- Job: carry two ceramic inserts that guide a live 0.4 mm electrode down through a holding plate. Heights run down from the guide's upper end.
- Plate: sharp-edged 6 mm H7 bore, lower face at 8.8 mm. M4 set screw, flat 2.5 mm point at 4.2 mm, pushing 1,250 N; the guide must still draw out.
- Upper insert: 3.9 mm across from 0 to 2.2, then 2.615 to 5.0.
- Lower insert: 2.615 mm across, from 26 to 30.
- Both inserts taper to 2.2 mm over the 0.6 mm nearest the middle. They need centring within 0.005 mm of the plate diameter's axis, without play, against 10 N either way.
- Keep 0.5 mm clear of the electrode.
- Room: 7 mm across over the lowest 15 mm, 4 mm at the end.
- Knock: 100 N sideways at the end.
- Deionised water and debris; the inside must be rinsable in place.
- 20,000 a year.

The body needs a ground fit outside and two true seats inside, so I turn it from stainless steel 303 and grind two 5.995 mm lands between centres. The centres are 60 degree mouths bored with the seats, so lands and seats share an axis.

The seats are 2.6 mm, 0.015 under the inserts, and grip by interference. A 4 x 2.5 mm recess clears the upper insert's head, so the fit does not press directly under the end land.

The screw bears in a 5.5 mm groove, where its marks stay below the lands, with 1.45 mm of steel beneath: 110 MPa in shear. A 7 mm flange sits on the plate, and a 5.6 mm relief keeps its root clear of the sharp edge.

The passage is 1.6 then 1.8 mm, leaving at least 0.6 mm of air round a centred electrode. A 0.9 mm side hole at 21 mm lets water in. The 6 mm barrel tapers to 3.2 mm at the end.

The model, in CadQuery:

```python
"""Body, modelled upside down: z = 0 is the guide's upper end, where the electrode enters, and z grows towards the lower end, the tip."""

from math import cos, radians, sin, tan
import cadquery as cq

LENGTH = 30
HOLDER_D = 6  # bore of the machine's holding plate, ISO 286 H7
SHANK_D = HOLDER_D - 0.005  # two ground lands; they stay in ISO 286 h6 with the entry insert pressed in
END_CHAMFER = 0.4
GROOVE_D, GROOVE_FROM, GROOVE_TO = 5.5, 2, 6.4  # takes the holder's set screw
RELIEF_D, RELIEF_FROM = 5.6, 8  # lets the flange seat on a sharp-edged bore
FLANGE_D, FLANGE_FROM, FLANGE_TO = 7, 8.8, 9.5
BARREL_D = 6
NOSE_L, TIP_D, TIP_ROUND = 5.6, 3.2, 0.2
VENT_D, VENT_Z, VENT_ANGLE = 0.9, 21, 246  # vents the passage and lets it be rinsed
PASSAGE_D = 1.8  # keeps the live electrode clear of the steel
NECK_D, NECK_TO = 1.6, 13.5  # the passage's first part: its step faces away from the incoming electrode
DRILL_POINT = 118
CORNER_R = 0.2  # at the flange's roots and in the inner corners of the seats and the recess
SEAT_D = 2.6  # at both ends, bored to H7
TIP_INSERT_L, ENTRY_INSERT_L = 4, 5
RECESS_D, RECESS_L = 4, 2.5  # clears the head, so that the fit does not swell the end land
CENTRE_WIDER, CENTRE_ANGLE = 0.15, 60  # mouth chamfers: lead-ins, and the centres for grinding the lands
VENT_WAY = cq.Vector(cos(radians(VENT_ANGLE)), sin(radians(VENT_ANGLE)), 0)
VENT_MOUTH = cq.Vector(0, 0, VENT_Z) + VENT_WAY * (BARREL_D / 2)


def cone_length(wide, narrow, angle):
    """Length of a cone between two diameters, from its included angle."""
    return (wide - narrow) / 2 / tan(radians(angle / 2))


def radii(outline):
    """The points of a half section, from its diameters and heights."""
    return [(d / 2, z) for d, z in outline]


def is_corner(edge, corners):
    """Whether a round edge lies at one of those diameters and heights."""
    return edge.geomType() == "CIRCLE" and any(
        abs(edge.radius() - d / 2) < 1e-3 and abs(edge.Center().z - z) < 1e-3
        for d, z in corners
    )


groove_flank = cone_length(SHANK_D, GROOVE_D, 90)
relief_flank = cone_length(SHANK_D, RELIEF_D, 90)
centre = cone_length(CENTRE_WIDER, 0, CENTRE_ANGLE)
neck_step = cone_length(PASSAGE_D, NECK_D, DRILL_POINT)
tip_shoulder = LENGTH - TIP_INSERT_L
outside = [
    (SHANK_D - 2 * END_CHAMFER, 0), (SHANK_D, END_CHAMFER), (SHANK_D, GROOVE_FROM),  # end land
    (GROOVE_D, GROOVE_FROM + groove_flank), (GROOVE_D, GROOVE_TO - groove_flank),  # groove
    (SHANK_D, GROOVE_TO), (SHANK_D, RELIEF_FROM),  # second land
    (RELIEF_D, RELIEF_FROM + relief_flank), (RELIEF_D, FLANGE_FROM),  # relief
    (FLANGE_D, FLANGE_FROM), (FLANGE_D, FLANGE_TO),  # flange
    (BARREL_D, FLANGE_TO), (BARREL_D, LENGTH - NOSE_L), (TIP_D, LENGTH),  # barrel and nose
]
inside = [
    (SEAT_D + CENTRE_WIDER, LENGTH), (SEAT_D, LENGTH - centre), (SEAT_D, tip_shoulder),  # tip seat
    (PASSAGE_D, tip_shoulder), (PASSAGE_D, NECK_TO),  # passage
    (NECK_D, NECK_TO - neck_step), (NECK_D, ENTRY_INSERT_L),  # neck
    (SEAT_D, ENTRY_INSERT_L), (SEAT_D, RECESS_L + centre), (SEAT_D + CENTRE_WIDER, RECESS_L),  # entry seat
    (RECESS_D, RECESS_L), (RECESS_D, centre), (RECESS_D + CENTRE_WIDER, 0),  # recess
]
roots = [(RELIEF_D, FLANGE_FROM), (BARREL_D, FLANGE_TO),
         (SEAT_D, tip_shoulder), (SEAT_D, ENTRY_INSERT_L), (RECESS_D, RECESS_L)]
body = (
    cq.Workplane("XZ")
    .polyline(radii(outside + inside))
    .close()
    .revolve(360, (0, 0, 0), (0, 1, 0))
    .edges()
    .filter(lambda e: is_corner(e, [(TIP_D, LENGTH)]))
    .fillet(TIP_ROUND)
    .edges()
    .filter(lambda e: is_corner(e, roots))
    .fillet(CORNER_R)
)
vent = (
    cq.Workplane(cq.Plane(origin=VENT_MOUTH, xDir=cq.Vector(0, 0, 1), normal=VENT_WAY))
    .circle(VENT_D / 2)
    .extrude(-BARREL_D / 2)
)

result = body.cut(vent)
```
